- Free-running wheel that carries the lower run of a toy rover's rubber track. 300,000 a year.
- It turns on a fixed 3 mm steel rod, 18.5 mm above the floor. The track under it is 2.5 mm thick.
- Positions along the rod, from the vehicle's middle plane: hull wall 48.6 mm; on one side of the vehicle a collar on the rod, 4.4 mm across, ends at 49.0; track from 53.5 to 79.5.
- A cap on the rod's end keeps the wheel on. Its 6 mm boss reaches in to 64.1 mm, and its 12.5 mm skirt starts at 67.1.
- The next wheel's axle is 54 mm away.
- Load: up to 36 N radially when a child leans on the toy. About 50 rpm.
- Indoor floors, dust. The outer face is in full view and should not look blank.

The axle height less the track fixes the diameter: 2 x (18.5 - 2.5) = 32 mm. I mould the wheel in impact polystyrene as a drum with 1.4 mm walls, open toward the hull so that the core draws out.

The tread is 15 mm wide and sits at the track's inner side. That puts the load about 12 mm from the hull wall. A wheel as wide as the track would put it 18 mm out and bend the rod more.

The hub is 14.6 mm long on the 3 mm rod, so the wheel hardly tilts. Two core pins meet in the bore. It is 3.2 mm at the middle and opens slightly toward both ends, so only its outer half, in line with the tread's middle, carries the load: 36 N on 3 x 7.3 mm is 1.6 MPa, which is still low for polystyrene.

A 6.6 mm well takes the cap's boss with 0.3 mm of clearance. Twelve ribs, 0.6 mm high, dress the recessed face and stay below the rim.

CAD program (FreeCAD, mm):

```python
"""Road wheel. Its z runs outward along the rod, from the hub's inner end, which lies 49.2 mm from the vehicle's middle plane."""

import math
import FreeCAD as App
import Part
from FreeCAD import Vector

RIB_DRAFT = 0.6
PLAY = 0.2  # of a moulded running fit
AXLE_D = 3
ROAD_D, ROAD_WIDTH, ROAD_FACE_Y, ROAD_RIBS, ROAD_RECESS = 32, 15, 68, 12, 1.2
WHEEL_WALL, WHEEL_HUB_WALL, HUB_Y = 1.4, 1.6, 49.2  # the hubs reach to the hull
HUB_CAP_D = 12.5
HUB_CAP_BOSS = 6
HUB_CAP_SINK = 3


def tan(degrees):
    return math.tan(math.radians(degrees))


def turned(*corners):
    """A body of revolution about Z through (radius, z) corners."""
    points = [Vector(r, 0, z) for r, z in corners]
    profile = Part.Face(Part.makePolygon(points + points[:1]))
    return profile.revolve(Vector(0, 0, 0), Vector(0, 0, 1), 360)


def wheel_hub(face):
    """The hub up to the web at `face`, with the well for the cap's boss.
    A free wheel's bore has a waist where two core pins meet."""
    well, hub, floor = (HUB_CAP_BOSS + 0.6) / 2, AXLE_D / 2 + WHEEL_HUB_WALL, face - HUB_CAP_SINK
    r, waist = (AXLE_D + PLAY) / 2, floor / 2
    inner = r + waist * tan(RIB_DRAFT)
    return turned(
        (inner + 0.4, 0), (hub, 0), (hub + floor * tan(RIB_DRAFT), floor - WHEEL_WALL - 1), (well + WHEEL_WALL - 0.1, floor - 1), (well + WHEEL_WALL, face),
        (well, face), (well, floor), (inner, floor), (r, waist), (inner, 0.4)
    )


def wheel_drum(d, start, end, recess):
    """Tread and web, open toward the hull."""
    r, lean, face = d / 2, (end - start) * tan(0.55), end - recess
    well = (HUB_CAP_BOSS + 0.6) / 2
    return turned(
        (r + lean / 2, start), (r - lean / 2, end - 0.3), (r - lean / 2 - 0.3, end), (r - WHEEL_WALL, end), (r - WHEEL_WALL - 0.3, face), (well, face),
        (well, face - WHEEL_WALL), (r - WHEEL_WALL - lean / 2 - 0.6, face - WHEEL_WALL), (r - WHEEL_WALL - lean / 2, face - WHEEL_WALL - 0.6),
        (r - WHEEL_WALL + lean / 2, start)
    )


def rectangle(x1, x2, width, z):
    """A rectangular wire at height z, centred on the X axis."""
    y = width / 2
    return Part.makePolygon([Vector(x1, -y, z), Vector(x2, -y, z), Vector(x2, y, z), Vector(x1, y, z), Vector(x1, -y, z)])


end = ROAD_FACE_Y - HUB_Y
face, first, last = end - ROAD_RECESS, HUB_CAP_D / 2 + 0.6, ROAD_D / 2 - WHEEL_WALL + 0.1
wheel = wheel_drum(ROAD_D, end - ROAD_WIDTH, end, ROAD_RECESS)
wheel = wheel.fuse(wheel_hub(face)).removeSplitter()

inset = 0.6 * tan(10)
rib = Part.makeLoft([
    rectangle(first, last, 0.8, face),
    rectangle(first + inset, last - inset, 0.8 - 2 * inset, face + 0.6),
], True, True)
ribs = [rib.rotated(Vector(0, 0, 0), Vector(0, 0, 1), i * 360 / ROAD_RIBS) for i in range(ROAD_RIBS)]

result = wheel.multiFuse(ribs).removeSplitter()
Part.show(result)
```
